Design the flexible middle joint of a soft underwater gripper finger, which bends from 0 to 75 degrees and is made at 70 degrees. Distances are from the joint's axis.

Two oval tubes, 7.6 x 2.7 mm, pass through it on arcs of 17.5 mm radius and, 3.6 mm nearer the palm, 13.9 mm. In each slides a metal plate that moves the finger: the flexor in the outer tube, the extensor in the inner. On the back of the outer tube sit a sensor, 1.5 x 4 x 3 mm, 7 degrees before the middle of the bend, and a magnet, 4 x 2 x 2 mm, 11 degrees after it. The sensor's lead, 1 mm thick, runs along the outer tube into the first segment, its centre line 2.3 mm behind the tube's. All three must be sealed in. Rubber finger segments about 22 mm thick and 22 to 24 mm wide will be cast over its ends. Their faces lie 7.5 mm to each side, and it may reach 15.5 mm from the axis toward the first and 12 mm toward the second. Straightening it must take less than 0.1 N m, and a grip pulls on it with up to 11 N. Forty a year, for sea water.

Low bending stiffness decides the shape. Between the segments the rubber is cut down to a core 9.6 x 9.2 mm, which leaves 1 mm beside the tubes, about 2 mm behind them and 1 mm on the palm side. I estimate under 0.06 N m to straighten it; a first casting must confirm that.

Two ribs stand round the core and fill out the finger's outline. They are about 4 mm thick in the middle and thin toward the edge. The first covers the sensor and the second the magnet. A slit of 0.8 mm separates the ribs from the segments on the palm side, and a narrow ridge, 6 mm wide, runs along the back.

Each end of the core has a head 13 x 6 mm and 1.5 mm long. Wider than the core, it keys into the segment cast over it, so the pull doesn't rest on the bond alone.

Soft polyurethane is poured round the tubes in a two-part mould, already curled.

CAD program (CadQuery, mm):

```python
"""Middle fold. The origin is the finger's knuckle axis, which runs along y; the middle joint's axis lies at x = -18.32, z = 34.45."""

import math
import cadquery as cq

SEGMENTS = (39.02, 23.03, 17.95)  # knuckle to middle joint, to end joint, to the pad
FLEXION = (62, 70, 50)  # how far each zone is curled as drawn
PLATE_SPACING = 3.6  # flexor to extensor
BEND_RADII = (15, 17.5, 20)  # of the flexor; at full curl neither plate is strained over 4 %
TUBE_BORE_W, TUBE_BORE_H, TUBE_WALL = 7, 2.1, 0.3  # gauge 4 sleeving, held oval by a mandrel while the rubber is cast
CORE_W, CORE_H, CORE_R, CORE_BACK = 9.6, 9.2, 2.5, -3.3  # the rubber round the tubes in a fold; its back lies so far behind the flexor
MIDDLE_CORE = ((0, 24), (1, 11.5))
CORE_HEAD = (13, 6, 1.5)  # across, high, long: it keys that end into the phalanx
TUBE_MOUTH, ROOT_FACE = 4, 5.5  # from the knuckle, along the first link
SENSOR, SENSOR_TURN = (1.5, 4, 3), -7  # along, across, high; its place on the middle bend, in the first rib
MAGNET, MAGNET_TURN = (4, 2, 2), 11  # in the second rib
SENSOR_SINK = 0.15  # both are bedded in glue on the flexor's tube
SENSOR_LEAD_D, LEAD_OFF = 1, -2.3  # the lead runs behind the flexor's tube
FIRST_PHALANX = [(-16.5, 7.9, 6.3, 17.8, 12.4), (-20.8, 15.7, 1.7, 24.6, 12.7), (-25.4, 23.4, -4.9, 31.9, 12.2)]
MIDDLE_PHALANX = [(-23.7, 48.7, -7.6, 35.1, 11.2), (-20, 51.8, -4.8, 36.5, 11.6), (-16.3, 54.5, -2.3, 38.6, 11.6), (-13.3, 56.4, -0.6, 40.8, 11.3), (-10.6, 56, 0.6, 43.1, 10.6)]
MIDDLE_RIDGE = [(-20.8, 22.1, -9, 26.4, 3), (-22.2, 28.3, -11, 31, 3), (-22.7, 35.4, -11.5, 34.6, 3), (-21.2, 42.6, -10.5, 37.9, 3), (-17.8, 47.9, -7.5, 41.3, 3)]
SLIT = 0.8  # between a rib and a phalanx on the palm side
MIDDLE_RIBS = [
    ([(-28.2, 30.6), (-22.6, 29.7), (-16.5, 30.1), (-11, 30.4), (-5.8, 30.8)], [(-28.2, 32.1), (-22.6, 33.6), (-16.5, 33.8), (-12, 34.1), (-8.4, 34.1)], 11.9),
    ([(-28.3, 39.1), (-23.2, 37), (-17.5, 36.4), (-12.8, 35.9), (-8.8, 35.1)], [(-28.3, 40.9), (-22.6, 41.5), (-17, 40.8), (-12, 39.6), (-7.8, 37.2)], 11.6)]
SEAM = [(-2.6, 2.4, 13.2), (-5.7, 8, 13.2), (-8.7, 13.6, 13.2), (-11.5, 19.9, 13.2), (-14.2, 26.1, 12.9), (-16.4, 31.4, 12.5), (-16.9, 36.9, 12.3), (-15.8, 41.4, 12.2),
        (-12.6, 45.9, 12.2), (-8.7, 50.6, 11.8), (-4.3, 53.9, 11.3), (1.5, 55.6, 11.4), (8, 55.5, 11.8), (15, 55.2, 11.7), (20.5, 54.9, 10.7), (24.6, 54.6, 8.8), (27.1, 54.1, 5.8), (28.4, 53.6, 2.4)]
SEAM_W = 1.1
OVAL = 2.3  # how full a section is: 2 would be an ellipse
CORNER_R = 2  # of the core's heads
ON_FLOOR = (True, True, False)


def point(x, z):
    return cq.Vector(x, 0, z)


def heading(angle):
    return point(math.cos(math.radians(angle)), math.sin(math.radians(angle)))


def palmward(angle):
    return heading(angle - 90)


HEADINGS = [180 - sum(FLEXION[:k]) for k in range(4)]  # root and the three links
AXES = [sum((heading(a) * s for a, s in zip(HEADINGS[1:k + 1], SEGMENTS)), cq.Vector()) for k in range(3)]


def across(at, angle):
    """The plane square to a link at a point of it: x runs across the finger, y to its palm."""
    return cq.Plane(origin=at, xDir=(0, -1, 0), normal=heading(angle))


def on_link(link, along, off=0):
    return AXES[link] + heading(HEADINGS[link + 1]) * along + palmward(HEADINGS[link + 1]) * off


def mitre(k, off):
    return AXES[k] + palmward(HEADINGS[k] - FLEXION[k] / 2) * (off / math.cos(math.radians(FLEXION[k] / 2)))


def bent_line(off, start, angle):
    """The line that runs off to the palm side of the flexor, from a place on the first link into the middle bend, until it heads at the angle."""
    centre, radius = mitre(1, BEND_RADII[1]), BEND_RADII[1] - off
    tangent = centre - palmward(HEADINGS[1]) * radius
    return cq.Wire.assembleEdges([
        cq.Edge.makeLine(on_link(0, start, off), tangent),
        cq.Edge.makeTangentArc(tangent, heading(HEADINGS[1]), centre - palmward(angle) * radius)])


def prism(corners, half=20):
    """A side outline, drawn right through the finger."""
    return cq.Workplane("XZ").polyline([(c.x, c.z) for c in corners]).close().extrude(half, both=True)


def tube_room(off, wall=TUBE_WALL):
    return (
        cq.Workplane(across(on_link(0, TUBE_MOUTH, off), HEADINGS[1]))
        .slot2D(TUBE_BORE_W + 2 * wall, TUBE_BORE_H + 2 * wall)
        .sweep(bent_line(off, TUBE_MOUTH, HEADINGS[2]))
    )


def rounded(width, height, radius):
    return cq.Sketch().rect(width, height).vertices().fillet(radius)


def core_room(start, end):
    """A fold's core between two places, each (link, distance along it), with a head at each end."""
    off = CORE_BACK + CORE_H / 2
    spoke = on_link(*end, off) - mitre(1, BEND_RADII[1])  # the core ends just inside the bend
    angle = math.degrees(math.atan2(spoke.z, spoke.x)) - 90
    line = bent_line(off, start[1], angle)
    first, last = across(line.startPoint(), HEADINGS[1]), across(line.endPoint(), angle)
    room = cq.Workplane(first).placeSketch(rounded(CORE_W, CORE_H, CORE_R)).sweep(line)
    for plane, way in ((first, 1), (last, -1)):
        head = cq.Workplane(plane).placeSketch(rounded(*CORE_HEAD[:2], CORNER_R)).extrude(way * CORE_HEAD[2])
        room = room.union(head)
    return room


def seat(turn, lift=0):
    """A place on the back of the flexor's tube, so many degrees past the middle joint: x runs along the finger, z outward."""
    angle = HEADINGS[1] - FLEXION[1] / 2 - turn
    centre = mitre(1, BEND_RADII[1])
    return cq.Plane(
        origin=centre - palmward(angle) * (BEND_RADII[1] + TUBE_BORE_H / 2 + TUBE_WALL + lift),
        xDir=heading(angle),
        normal=palmward(angle) * -1)


def oval(a, b, half, widest):
    """A closed section from a to b in the side view, and half wide to the front and to the rear."""
    points = []
    for k in range(16):
        c, s = math.cos(k * math.pi / 8), math.sin(k * math.pi / 8)
        reach = (abs(c) ** OVAL + abs(s) ** OVAL) ** (-1 / OVAL)
        points.append(a + (b - a) * (widest + reach * s * (1 - widest if s > 0 else widest)) + cq.Vector(0, half * reach * c, 0))
    return cq.Wire.assembleEdges([cq.Edge.makeSpline(points, periodic=True, parameters=list(range(17)))])


def flesh(stations, widest=0.47):
    """Evenly spaced sections on two smooth rails, one along the back and one along the palm."""
    back, palm = [cq.Edge.makeSpline([cq.Vector(s[k], s[4], s[k + 1]) for s in stations]) for k in (0, 2)]
    count = 2 * len(stations) - 1
    pairs = [(back.positionAt(k / (count - 1)), palm.positionAt(k / (count - 1))) for k in range(count)]
    return [oval(point(a.x, a.z), point(b.x, b.z), (a.y + b.y) / 2, widest) for a, b in pairs]


def blade(a, b, half):
    """A flat section from a to b in the side view, which thins to a round rim at the front and the rear."""
    rim, way = min((b - a).Length, 0.7 * half), cq.Vector(0, 1, 0)
    flat, pull = way * (half - rim), way * (rim * 4 / 3)
    return cq.Wire.assembleEdges([
        cq.Edge.makeLine(a - flat, a + flat),
        cq.Edge.makeBezier([a + flat, a + flat + pull, b + flat + pull, b + flat]),
        cq.Edge.makeLine(b + flat, b - flat),
        cq.Edge.makeBezier([b - flat, b - flat - pull, a - flat - pull, a - flat])])


def rib(root_edge, tip_edge, half):
    """Sections of the ring of rubber between two grooves, which is oval in plan."""
    root, tip = [cq.Edge.makeSpline([point(*p) for p in edge]) for edge in (root_edge, tip_edge)]
    steps = [(1 - math.cos(math.radians(angle))) / 2 for angle in range(10, 171, 16)]
    return [blade(root.positionAt(t), tip.positionAt(t), half * (1 - abs(2 * t - 1) ** OVAL) ** (1 / OVAL)) for t in steps]


def seam(first, last):
    """Sections of the mould seam, a thin web that stands out at both sides and bridges the grooves."""
    sections = []
    for k in range(first, last + 1):
        (x, z, half), before, after = SEAM[k], SEAM[max(k - 1, 0)], SEAM[min(k + 1, len(SEAM) - 1)]
        angle = math.degrees(math.atan2(after[1] - before[1], after[0] - before[0]))
        sections.append(cq.Workplane(across(point(x, z), angle)).slot2D(2 * half, SEAM_W).val())
    return sections


def between(before, after, gap=0):
    """The room between the end faces of two phalanges, a gap short of each."""
    (a, b), (c, d) = [(point(*s[:2]), point(*s[2:4])) for s in (before, after)]
    first, last = [(palm - back).normalized().cross(cq.Vector(0, 1, 0)) * gap for back, palm in ((a, b), (c, d))]
    return prism([a + (a - b) * 0.5 + first, b + (b - a) * 0.03 + first, d + (d - c) * 0.03 - last, c + (c - d) * 0.5 - last])


def tubes():
    return [tube_room(off) for off in (0, PLATE_SPACING)]


def make_hall_sensor():
    line = bent_line(LEAD_OFF, ROOT_FACE, HEADINGS[1] - FLEXION[1] / 2 - SENSOR_TURN)
    lead = cq.Workplane(across(line.startPoint(), HEADINGS[1])).circle(SENSOR_LEAD_D / 2).sweep(line)  # three-core lead
    return cq.Workplane(seat(SENSOR_TURN, -SENSOR_SINK)).box(*SENSOR, centered=ON_FLOOR).union(lead)


def make_magnet():
    return cq.Workplane(seat(MAGNET_TURN, -SENSOR_SINK)).box(*MAGNET, centered=ON_FLOOR)


def loft(sections):
    return cq.Workplane(obj=cq.Solid.makeLoft(sections))


def fold(core, ridge, ribs, seam_run, before, after):
    """One pour right through a bend: the joints with the phalanges are laps, inside them."""
    first_rib, second_rib = [loft(rib(*edges)) for edges in ribs]
    part = (
        first_rib.union(second_rib)
        .intersect(between(before, after, SLIT))
        .union(loft(flesh(ridge)))
        .union(loft(seam(*seam_run)))
        .intersect(between(before, after))
        .union(core_room(*core))
    )
    for inside in [*tubes(), make_hall_sensor(), make_magnet()]:
        part = part.cut(inside)
    return part


result = fold(MIDDLE_CORE, MIDDLE_RIDGE, MIDDLE_RIBS, (4, 8), FIRST_PHALANX[-1], MIDDLE_PHALANX[0])
```
